Half of a round bell is wanted, the half by which it hangs. Take the middle of the seam as datum.

The front half is a 22 mm hemisphere. Its rim folds round a flat edge 0.3 mm thick and up to 23.3 mm in diameter, and needs that edge flat from 22.6 mm outwards. At the pole stands a steel lug, 1 mm thick with a foot 2.8 mm wide, its underside 12.1 mm from the datum. The lug has a tenon of 1.0 by 1.6 mm, which is upset inside to a head 2.4 mm across and must not turn.

The lug hangs on a spring stem, and the bell should be able to swing a quarter turn to either side before it touches the stem. A 6 mm steel ball strikes the inside, and the shell should ring. The worst pull on the lug is 6.5 N. Wet use, 250,000 a year.

A thin, hard-struck hemisphere is a drawing job, so I use 0.3 mm DC01, the thickness that the fold takes. It is drawn, restruck for neck and flange, and trimmed in the same stroke. The lug's slot is pierced last, so that drawing can't distort it.

The dome is 22 mm across outside to match the front half. Its flange is flat and 23.3 mm wide, with a blend of only 0.3 mm at the root, so the fold has flat metal to close on.

At the pole the sheet rises into a neck, 1.1 mm above the sphere. It gives the lug a flat seat at 12.1 mm, and it holds the dome off the stem when the bell swings aside. Its flanks slope by 25 degrees and run into the dome with a 1.5 mm radius, as a steep, sharp neck would tear. The slot is 1.7 by 1.1 mm, 0.1 mm over the tenon each way, and its flat sides stop the lug turning. Zinc plating guards it.

CAD program (FreeCAD, mm):

```python
"""Rear shell."""

from math import acos, asin, cos, pi, radians, sin, tan

import FreeCAD as App
import Part
from FreeCAD import Vector

BELL_R, SEAM_R = 11, 12.1  # the seam's bead is a flat fold of three thicknesses
SHELL_T = 0.3
SEAM_ROOT = 0.3  # blend from dome to flange
FLANGE_R = SEAM_R - 1.5 * SHELL_T  # edge of the rear shell, inside the fold
NECK_TOP, NECK_R, NECK_SLOPE = 12.1, 1.6, 25
NECK_ROOT, NECK_EDGE = 1.5, 0.6
EYE_T = 1
TENON_W = 1.6
EYE_HOLE_L, EYE_HOLE_W = TENON_W + 0.1, EYE_T + 0.1  # slot in the neck, which the upset tenon fills


def on_circle(centre, radius, angle):
    return centre + Vector(radius * cos(angle), 0, radius * sin(angle))


def rear_form(inset):
    """Outside (inset 0) or inside (inset SHELL_T) of the rear shell, as a solid."""
    r, top, face = BELL_R - inset, NECK_TOP - inset, SHELL_T / 2 - inset
    slope = radians(NECK_SLOPE)
    top_r = NECK_R + inset * tan(slope) - inset / cos(slope)
    neck_root, neck_edge, seam_root = NECK_ROOT + inset, NECK_EDGE - inset, SEAM_ROOT + inset

    # centres of the blends, and their angles seen from the dome's centre
    dome = Vector(0, 0, 0)
    neck_dist = top_r * cos(slope) + top * sin(slope)  # from the dome's centre to the neck's side
    seam_angle = asin((face + seam_root) / (r + seam_root))
    neck_angle = slope + acos((neck_dist + neck_root) / (r + neck_root))
    seam = on_circle(dome, r + seam_root, seam_angle)
    neck = on_circle(dome, r + neck_root, neck_angle)
    edge_z = top - neck_edge
    edge = Vector((neck_dist - neck_edge - edge_z * sin(slope)) / cos(slope), 0, edge_z)

    flange_end = Vector(seam.x, 0, face)
    dome_start = on_circle(dome, r, seam_angle)
    dome_end = on_circle(dome, r, neck_angle)
    neck_start = on_circle(neck, neck_root, pi + slope)
    neck_end = on_circle(edge, neck_edge, slope)
    top_start = Vector(edge.x, 0, top)

    outline = Part.makePolygon([
        top_start,
        Vector(0, 0, top),
        Vector(0, 0, -1),
        Vector(FLANGE_R, 0, -1),
        Vector(FLANGE_R, 0, face),
        flange_end,
    ]).Edges
    outline += [
        Part.Arc(
            flange_end,
            on_circle(seam, seam_root, (seam_angle - 1.5 * pi) / 2),
            dome_start,
        ).toShape(),
        Part.Arc(
            dome_start,
            on_circle(dome, r, (seam_angle + neck_angle) / 2),
            dome_end,
        ).toShape(),
        Part.Arc(
            dome_end,
            on_circle(neck, neck_root, pi + (neck_angle + slope) / 2),
            neck_start,
        ).toShape(),
        Part.LineSegment(neck_start, neck_end).toShape(),
        Part.Arc(
            neck_end,
            on_circle(edge, neck_edge, (slope + pi / 2) / 2),
            top_start,
        ).toShape(),
    ]
    return Part.Face(Part.Wire(outline)).revolve(Vector(0, 0, 0), Vector(0, 0, 1), 360)


eye_hole = Part.makeBox(
    EYE_HOLE_W,
    EYE_HOLE_L,
    2 * SHELL_T,
    Vector(-EYE_HOLE_W / 2, -EYE_HOLE_L / 2, NECK_TOP - 2 * SHELL_T),
)

result = rear_form(0).cut(rear_form(SHELL_T)).cut(eye_hole)
Part.show(result)
```
